Ten 0.8 mm cable cores leave a plug on a prosthetic hand's controller board and run up through the hollow wrist, which turns ±175°; this part must keep that twist off the plug's contacts and stop sweat and rain from reaching the board. Measured from the board's face, the plug and its latches lie within 5.1 mm of the axis and end at 7.3 mm, with the cores in two rows of five at 1.25 mm pitch. A fixed metal face lies 4 mm above the board round an 18 mm hole, the turning hub's 16 mm bore begins at 6 mm, and adjusting keys pass 12.7 mm from the axis; 1,000 parts are needed a year.

The part has to seal, grip and give, so I mould it in silicone as a hood over the plug.

Its foot is 23 mm across, which clears the adjusting keys by 1.2 mm. A bead on the foot stands 0.6 mm higher than the 4 mm gap. Fitting the board squeezes it against the metal face outside the 18 mm hole, and the seal needs no screws of its own.

The tower is about 15.3 mm wide where it enters the turning bore, so 0.3 mm stays free all round. Its 1.7 mm wall clears the plug's latches.

The roof is 3 mm thick, with ten 0.65 mm holes. Each hole is 0.15 mm smaller than its core, so it seals and grips over the full thickness. The cores must go through before their contacts are crimped on. The walls lean by 0.1 mm to leave the mould.

The model, in CadQuery:

```python
"""Wrist grommet. A hood over the wrist plug, its foot squeezed between the board and the spigot's fixed metal face. It shuts the hub's bore against water, and grips each core, so that the wrist's twist ends here. The board's face lies at z = -19, and the tower points up."""

import math
import cadquery as cq


SPIGOT_DECK = -15
CONTROLLER_SPACER = 4
GROMMET_FOOT_R, GROMMET_R, GROMMET_WALL, GROMMET_ROOF, GROMMET_SQUEEZE, GROMMET_HOLE_D = 11.5, 7.6, 1.7, 3, 0.6, 0.65
CONNECTORS = {"Motor": (8, 4.25, 2.9, 2), "Hand": (18.75, 6.1, 2, 1.6), "Wrist": (8.8, 5.9, 4.9, 1.4), "Battery": (10.2, 7, 5.2, 8), "Sensor": (8, 4.25, 2.9, 2)}
HAND_WAYS = ["VBAT"] * 4 + ["TO_HAND", "FROM_HAND"] + ["GND"] * 4
WRIST_PITCH = 1.25
WRIST_CONTACTS = [(WRIST_PITCH * (0.5 - k // 5), WRIST_PITCH * (k % 5 - 2)) for k in range(len(HAND_WAYS))]  # x and y in the hand

CONTROLLER_Z = SPIGOT_DECK - CONTROLLER_SPACER
WRIST_PLUG_TOP = CONTROLLER_Z + CONNECTORS["Wrist"][1] + CONNECTORS["Wrist"][3]
GROMMET_TOP = WRIST_PLUG_TOP + 0.2 + GROMMET_ROOF


def grommet_room():
    foot, tower, step = GROMMET_FOOT_R - GROMMET_WALL, GROMMET_R - GROMMET_WALL, SPIGOT_DECK - GROMMET_WALL
    room = (
        cq.Workplane("XZ")
        .polyline([(0, CONTROLLER_Z), (foot, CONTROLLER_Z), (foot - 0.1, step), (tower + 0.1, step), (tower, GROMMET_TOP - GROMMET_ROOF), (0, GROMMET_TOP - GROMMET_ROOF)])
        .close()
        .revolve(360, (0, 0, 0), (0, 1, 0))
    )
    holes = (
        cq.Workplane("XY", origin=(0, 0, GROMMET_TOP))
        .pushPoints(WRIST_CONTACTS)
        .circle(GROMMET_HOLE_D / 2)
        .extrude(-GROMMET_ROOF)
    )
    return room.union(holes)


foot, bead = GROMMET_FOOT_R, SPIGOT_DECK + GROMMET_SQUEEZE

# The tower's wall runs tangent into the 1 mm round at its top
round_r, round_z = GROMMET_R - 1, GROMMET_TOP - 1
dr, dz = round_r - (GROMMET_R + 0.1), round_z - SPIGOT_DECK
way = math.atan2(dz, dr) - math.acos(-1 / math.hypot(dr, dz))

grommet = (
    cq.Workplane("XZ")
    .moveTo(0, CONTROLLER_Z)
    .lineTo(foot, CONTROLLER_Z)
    .lineTo(foot - 0.1, SPIGOT_DECK)
    .lineTo(foot - 0.4, bead)
    .lineTo(foot - GROMMET_WALL + 0.2, bead)
    .lineTo(foot - GROMMET_WALL - 0.1, SPIGOT_DECK)
    .lineTo(GROMMET_R + 0.1, SPIGOT_DECK)
    .lineTo(round_r + math.cos(way), round_z + math.sin(way))
    .tangentArcPoint((round_r, GROMMET_TOP), relative=False)
    .lineTo(0, GROMMET_TOP)
    .close()
    .revolve(360, (0, 0, 0), (0, 1, 0))
    .cut(grommet_room())
)

result = grommet
```
